- Holds a motor's rear bearing, holding brake and resolver stator.
- Datum: front face z = 0, shaft axis; 0° to the side, 90° up.
- Housing: bore 62 H7, four M3 on a 56 circle at 45°.
- Brake: 40 diameter, z = 14.4 to 31.4, spigot 26 x 1.2 behind; three M2.5 from the rear on a 35 circle at 30, 150 and 270°; leads leave at 90°.
- Brake setting from below: feeler at z = 14.2, set screw at z = 7.4.
- Bearing 26 x 8, z = 33.4 to 41.4, sliding; spring room 4 mm behind it, 110 N.
- Resolver: 36.83 diameter, seated at z = 46.9; two M3 clamps on a 44 circle at 0 and 180°.
- Phase and thermistor leads pass near the rim in two 6.3 mm grommets; one M3 earth screw.
- Bearing load 66 N; brake 1.5 Nm.
- 3,000 a year.

The brake sits between housing and bearing, so the shield becomes a bell round it: a 5 mm flange, a wall of about 3 mm and a bearing boss at the end. That is a drafted, hollow shape for die casting in A380.

Spigot and bearing pocket are turned from the front in one chucking. The resolver register faces rearward, beyond a 22 mm hole, so it is turned in a second, with the spigot held in soft jaws bored in place, because their common axis decides the resolver's air gap. The pocket is 26 mm and runs on past the bearing to leave the spring its 4 mm. Six webs round the boss carry the 36.85 mm register, 1 mm deep. Two ribs along the bell end in the bosses for the clamp screws.

A window 14 x 12 mm in the underside, from z = 5.6 to 17.6, reaches both the brake's gap and its set screw. Cored niches in the bell's end take the brake screws' heads and its leads. The grommet holes are 6 mm, so the 6.3 mm sleeves grip.

The model, in CadQuery:

```python
"""Rear shield."""

from math import cos, radians, sin, tan
import cadquery as cq

LEAD_IN = 0.5
TAP_DRILL = {2.5: 2.05, 3: 2.5, 4: 3.3}
CLEARANCE = {2.5: 2.9, 3: 3.4, 4: 4.5}
SPIGOT_D = 61.95
REAR_BEARING = (10, 26, 8, 15.1)
REAR_BEARING_X = 95
WAVE_ROOM = 4
SHIELD_PCD = 56
BRAKE_PCD = 35
BRAKE_SEAT_X = 93
BRAKE_LEAD_ANGLE = 90
RESOLVER_X = 108.5
REGISTER_D, REGISTER_DEPTH = 36.85, 1
CLAMP_PCD = 44
CLAMP_THREAD = 6.5
SPACER_X = REAR_BEARING_X + REAR_BEARING[2]
SHIELD_X, SHIELD_T = 61.6, 5
SHIELD_END_X = RESOLVER_X + REGISTER_DEPTH
BELL_R, BELL_BORE_R, BELL_END_X, BELL_DRAFT, ROOT_R = 24.6, 21.7, 97, 1.5, 0.5
SHIELD_BOSS_R, SHIELD_HOLE_D, BRAKE_RECESS_D = 16.5, 22, 40.6
SPINE_D, WEB_R, WEB_W, WEBS = 8.4, 21, 4, 6
NICHE_R, NICHE_L = 2.7, 2
LEAD_HOLE_D, LEAD_HOLE_R, LEAD_HOLE_DEPTH, PHASE_ANGLE, SENSOR_ANGLE = 6, 26, 14, 62, 110
BRAKE_HOLE_D = 4
WINDOW_W, WINDOW_X, WINDOW_L, WINDOW_R = 14, 67.2, 12, 2.5
EARTH_ANGLE = 22
CAST_STOCK = 0.6


def polar(r, angle):
    return r * cos(radians(angle)), r * sin(radians(angle))


def slope(length, angle):
    return length * tan(radians(angle))


SHIELD_HOLES = [polar(SHIELD_PCD / 2, 45 + 90 * k) for k in range(4)]
BRAKE_ANGLES = (30, 150, 270)
BRAKE_HOLES = [polar(BRAKE_PCD / 2, a) for a in BRAKE_ANGLES]
BRAKE_LEAD_HOLE = polar(BRAKE_PCD / 2, BRAKE_LEAD_ANGLE)
CLAMP_HOLES = [polar(CLAMP_PCD / 2, a) for a in (0, 180)]
EARTH_HOLE = polar(SHIELD_PCD / 2, EARTH_ANGLE)
LEAD_HOLES = [polar(LEAD_HOLE_R, a) for a in (PHASE_ANGLE, SENSOR_ANGLE)]


def half_section(points, rounds=()):
    """The half section of a round piece, from (radius, z) points; rounds: (point's index, fillet radius)."""
    section = cq.Sketch().polygon([*points, points[0]])
    for index, radius in rounds:
        corner = cq.selectors.NearestToPointSelector((*points[index], 0))
        section = section.reset().vertices(corner).fillet(radius)
    return cq.Workplane("XZ").placeSketch(section.reset())


def circles(places, d, z=0):
    return cq.Workplane("XY", origin=(0, 0, z)).pushPoints(places).circle(d / 2)


def shield_casting(stock=0):
    """Flange, bell and bearing boss; stock: what the casting has more on its cut faces."""
    shelf, end, floor = BELL_END_X - SHIELD_X, SHIELD_END_X - SHIELD_X + stock, BRAKE_SEAT_X - SHIELD_X - CAST_STOCK
    rim, lead = SPIGOT_D / 2 + stock, LEAD_IN + stock
    shield = half_section([(0, -stock), (rim + stock / 3, -stock), (rim, SHIELD_T - lead), (rim - lead, SHIELD_T), (BELL_R, SHIELD_T), (BELL_R - slope(shelf - SHIELD_T, 1), shelf),
                           (SHIELD_BOSS_R + slope(SHIELD_END_X - BELL_END_X, BELL_DRAFT), shelf), (SHIELD_BOSS_R - slope(stock, BELL_DRAFT), end), (0, end)], [(5, 1.5), (6, 0.8)]).revolve()
    # Two ribs along the bell end in the bosses of the resolver's clamps
    shield = shield.union(circles(CLAMP_HOLES, SPINE_D, SHIELD_T).extrude(end - SHIELD_T, taper=1))
    # Webs round the bearing boss; their ends carry the resolver's register
    webs = (
        cq.Workplane("XY", origin=(0, 0, shelf))
        .polarArray(WEB_R - WEB_W, 0, 360, WEBS)
        .rect(2 * WEB_W - 2, WEB_W - 2)
        .offset2D(1)
        .extrude(end - shelf, taper=BELL_DRAFT)
    )
    shield = shield.union(webs)
    # Niches for the heads of the brake's screws and for its leads
    for a in (*BRAKE_ANGLES, BRAKE_LEAD_ANGLE):
        niche = (
            cq.Workplane("XY", origin=(0, 0, shelf))
            .pushPoints([polar((BRAKE_PCD + NICHE_L) / 2, a)])
            .slot2D(NICHE_L + 2 * NICHE_R, 2 * NICHE_R, a)
            .extrude(end, taper=-2 * BELL_DRAFT)
        )
        shield = shield.cut(niche)
    reach = CLAMP_PCD / 2 + SPINE_D / 2 + 1
    root = cq.selectors.BoxSelector((-reach, -reach, SHIELD_T - 0.1), (reach, reach, SHIELD_T + 0.1), boundingbox=True)
    shield = shield.edges(root).fillet(ROOT_R)
    # Room for the brake
    room = half_section([(0, -2), (BELL_BORE_R + slope(2, BELL_DRAFT), -2), (BELL_BORE_R - slope(floor, BELL_DRAFT), floor), (0, floor)], [(2, ROOT_R)]).revolve()
    return shield.cut(room)


c, pocket, end = LEAD_IN, REAR_BEARING[1] / 2, SHIELD_END_X - SHIELD_X
seat, floor = BRAKE_SEAT_X - SHIELD_X, SPACER_X + WAVE_ROOM - SHIELD_X
shield = shield_casting().faces("<Z").edges(cq.selectors.RadiusNthSelector(-1)).chamfer(c)
# Brake seat, bearing pocket and the resolver's register
bore = half_section([(0, seat - 2), (BRAKE_RECESS_D / 2, seat - 2), (BRAKE_RECESS_D / 2, seat), (pocket + c, seat), (pocket, seat + c), (pocket, floor), (SHIELD_HOLE_D / 2, floor),
                     (SHIELD_HOLE_D / 2, end - REGISTER_DEPTH), (REGISTER_D / 2, end - REGISTER_DEPTH), (REGISTER_D / 2, end), (0, end)]).revolve()
# The window in the underside lets a feeler into the brake's gap and a key onto its set screw
window = (
    cq.Workplane("XZ")
    .center(0, WINDOW_X - SHIELD_X + WINDOW_L / 2)
    .rect(WINDOW_W, WINDOW_L)
    .extrude(BELL_R + 1)
    .edges("|Y")
    .fillet(WINDOW_R)
)
result = (
    shield.cut(bore)
    .cut(circles(SHIELD_HOLES, CLEARANCE[3]).extrude(SHIELD_T))
    .cut(circles([EARTH_HOLE], 3).extrude(SHIELD_T))
    .cut(circles(LEAD_HOLES, LEAD_HOLE_D).extrude(LEAD_HOLE_DEPTH))
    .cut(circles(BRAKE_HOLES, CLEARANCE[2.5], end).extrude(seat - end - 1))
    .cut(circles(CLAMP_HOLES, 3, end).extrude(-CLAMP_THREAD))
    .cut(circles(CLAMP_HOLES, TAP_DRILL[3], end).extrude(-CLAMP_THREAD - 1.5))
    .cut(circles([BRAKE_LEAD_HOLE], BRAKE_HOLE_D, end).extrude(seat - end - 1))
    .cut(window)
)
```
